After a test, the repairer lets air back into a vacuum pump by turning this plug with bare fingers. It must open in a turn or two and then admit only about 20 mbar l/s, because the blades may still be spinning. It screws into the pump's aluminium wall. From the wall's outer face, a flat 21 mm across, there is first a counterbore 14.5 wide and 1.5 deep for an O-ring of 9 x 2 mm, then a G1/8 thread that breaks through 8 mm in. Nothing may stick out inside. Closed, it has to seal against 1 bar. We need 300 a year.

The leak rate should not depend on how far someone turns the knob, so a fixed hole meters the air. A 0.4 mm cross hole, 0.126 mm² in area, passes roughly 20 mbar l/s from 1 bar. It leads from a relief under the head, 8.4 across, into a 5 mm bore that opens inward.

An 18 mm shoulder presses the O-ring into its counterbore by 0.5 mm until metal meets metal. At 0.907 mm per turn, the seal lifts after little more than half a turn. The threaded end is 7.5 long, so it stops 0.5 short of the inside and still engages five full pitches.

The knob is 21 mm across and 10 long, enough for fingers. I turn the plug from 304 stainless, which stands up to repeated use in an aluminium thread. The torque by hand is still to be tested.

CAD program (CadQuery, mm):

```python
"""Vent plug."""

import cadquery as cq


def steps(z, *lands):
    """Lathe profile [(diameter, z), ...] from z upward; each land is (diameter, z at which it ends)."""
    starts = [z] + [end for _, end in lands]
    return [p for start, (d, end) in zip(starts, lands) for p in ((d, start), (d, end))]


VENT_D = 9.73
KNOB_D, KNOB_L, PLUG_NECK, PLUG_NECK_L, KNOB_CHAMFER = 21, 14, 18, 4, 0.8
PLUG_L, PLUG_RELIEF, PLUG_BORE = 7.5, (8.4, 2), 5
AIRWAY_D, AIRWAY_Z = 0.4, -1  # once the seal lifts, it meters the air to 20 mbar l/s
PLUG_OUT = ([(VENT_D - 1.4, -PLUG_L)]
            + steps(0.7 - PLUG_L, (VENT_D, -PLUG_RELIEF[1]), (PLUG_RELIEF[0], 0), (PLUG_NECK, PLUG_NECK_L), (KNOB_D, KNOB_L - KNOB_CHAMFER))
            + [(KNOB_D - 2 * KNOB_CHAMFER, KNOB_L)])

bore = cq.Workplane("XY", origin=(0, 0, -PLUG_L)).circle(PLUG_BORE / 2).extrude(PLUG_L)
airway = cq.Workplane("YZ", origin=(0, 0, AIRWAY_Z)).circle(AIRWAY_D / 2).extrude(PLUG_RELIEF[0] / 2)

plug = (
    cq.Workplane("XZ")
    .polyline([(0, -PLUG_L)] + [(d / 2, z) for d, z in PLUG_OUT] + [(0, KNOB_L)])
    .close()
    .revolve(360, (0, 0, 0), (0, 1, 0))
    .cut(bore)
    .cut(airway)
)

result = plug
```
